Design the yellow square that is packed with a colour-naming toy, as one of its loose play pieces. A toddler presses it on a sensor whose mouth is a ring of 15 mm inside and 17.4 mm outside diameter, and which looks at a spot 3.5 mm across, 1.5 mm above the middle, and bears up to 5° of tilt. EN 71-1 forbids anything that fits a 31.7 mm cylinder, and corners must be safe to fall on and to chew. Production is 30,000 a year.

Yellow ABS, coloured right through, keeps its colour when chewed, and a two-plate mould makes the piece in one shot.

The square is 46 mm across, clear of the 31.7 mm cylinder. Its sides bulge by 2 mm and its corners have an 8 mm radius, so it still reads as a square but has no point to fall on. The front edge is rounded by 2.2 mm. Bands cut through that rounding would leave bare edges at all four corners, to fall on and to chew, so the raised fields stand about 3 mm inside the sides, and the rounding runs whole round the piece. The fields' edges are rounded by 0.3 mm, and the rim of the back by 0.5 mm, inside and out. Thickness is 5 mm, with the back cored 2.6 mm deep inside this 2 mm rim to save plastic. The post round the hole stops 1 mm short of the back, clear of the rim's rounding. The outside and the core have 1° of draft, so that the piece leaves the mould cleanly, and the mould parts 0.5 mm above the back, where the piece is widest. Only 0.1 mm of the fields' sides is upright, which needs no draft.

Two bands, 10.5 mm wide and 0.4 mm deep, cross on the diagonals. The four raised fields between them are flat from 7.9 mm off the centre, so the sensor's ring, at 7.5 to 8.7 mm radius, still rests on them while the piece is centred. Pressed 2 mm off centre toward a corner, though, the piece has only two fields on the ring, which dips into a band. Bands 1.2 mm deep would let the piece tilt by about 6° there, and the sensor bears 5°. At 0.4 mm the tilt stays under 3°, since the ring dips by that over at least its own radius: 0.4 mm in 8.7 mm is 2.6°. The surface read is then only 0.4 mm beyond the mouth, which needs a trial. One corner has a square hole of 3.5 mm.

The model, in build123d:

```python
"""Square token."""

from build123d import *

WALL = 2
DRAFT, TOKEN_DRAFT = 0.6, 1  # the hole has twice the first; outside and core have the second
SQUARE_W = 46
TOKEN_T, TOKEN_RECESS, TOKEN_HOLE_D = 5, 0.4, 3.5  # deeper bands would tilt the piece too far on the sensor's ring
BAND_W = 10.5
SQUARE_BULGE = 2
TOKEN_EDGE_R, BACK_EDGE_R = 2.2, 0.5
FIELD_SIDE, FIELD_CORNER_R, FIELD_EDGE_R = 19.5, 0.5, 0.3  # the fields end inside the front edge's rounding
POST_Z = 1  # the post round the hole stops short of the back's rounded rim


def token(outline, fields, hole_at, edge_r=TOKEN_EDGE_R, square_hole=False):
    floor, post_r = TOKEN_T - TOKEN_RECESS, TOKEN_HOLE_D / 2 + 2.6  # the floor of the bands
    with BuildPart() as post:
        with Locations((*hole_at, POST_Z)):
            Cone(post_r, post_r + 0.05, floor - WALL, align=(Align.CENTER, Align.CENTER, Align.MIN))
        fillet(post.edges().group_by(Axis.Z)[0], BACK_EDGE_R)
    with BuildPart() as piece:
        extrude(outline, amount=floor, taper=TOKEN_DRAFT)
        fillet(piece.faces().sort_by(Axis.Z)[-1].edges(), edge_r)
        with BuildSketch():
            add(outline)
            offset(amount=-WALL)
        extrude(amount=floor - WALL, taper=TOKEN_DRAFT, mode=Mode.SUBTRACT)  # cored back
        fillet(piece.faces().sort_by(Axis.Z)[0].edges(), BACK_EDGE_R)  # its rim, inside and out
        add(post.part)
        extrude(Pos(0, 0, floor) * fields, amount=TOKEN_RECESS, dir=(0, 0, 1))
        fillet(piece.edges().group_by(Axis.Z)[-1], FIELD_EDGE_R)
        with BuildSketch(), Locations(hole_at):
            if square_hole:
                RectangleRounded(TOKEN_HOLE_D, TOKEN_HOLE_D, 0.6, rotation=45)
            else:
                Circle(TOKEN_HOLE_D / 2)
        extrude(amount=TOKEN_T, taper=-2 * DRAFT, mode=Mode.SUBTRACT)
    return piece.part


corner = SQUARE_W / 2 - SQUARE_BULGE
with BuildSketch() as outline:
    with BuildLine():
        for k in range(4):
            ThreePointArc(*(Vector(*p).rotate(Axis.Z, 90 * k) for p in ((corner, -corner), (SQUARE_W / 2, 0), (corner, corner))))
    make_face()
    fillet(outline.vertices(), 8)
tip = BAND_W / 2**0.5
with BuildSketch() as fields:  # the bands run between them
    for k in range(4):
        Polygon((tip, 0), (FIELD_SIDE, tip - FIELD_SIDE), (FIELD_SIDE, FIELD_SIDE - tip), rotation=90 * k, align=None)
    fillet(fields.vertices(), FIELD_CORNER_R)

result = token(outline.sketch, fields.sketch, (-16, 16), square_hole=True)
```
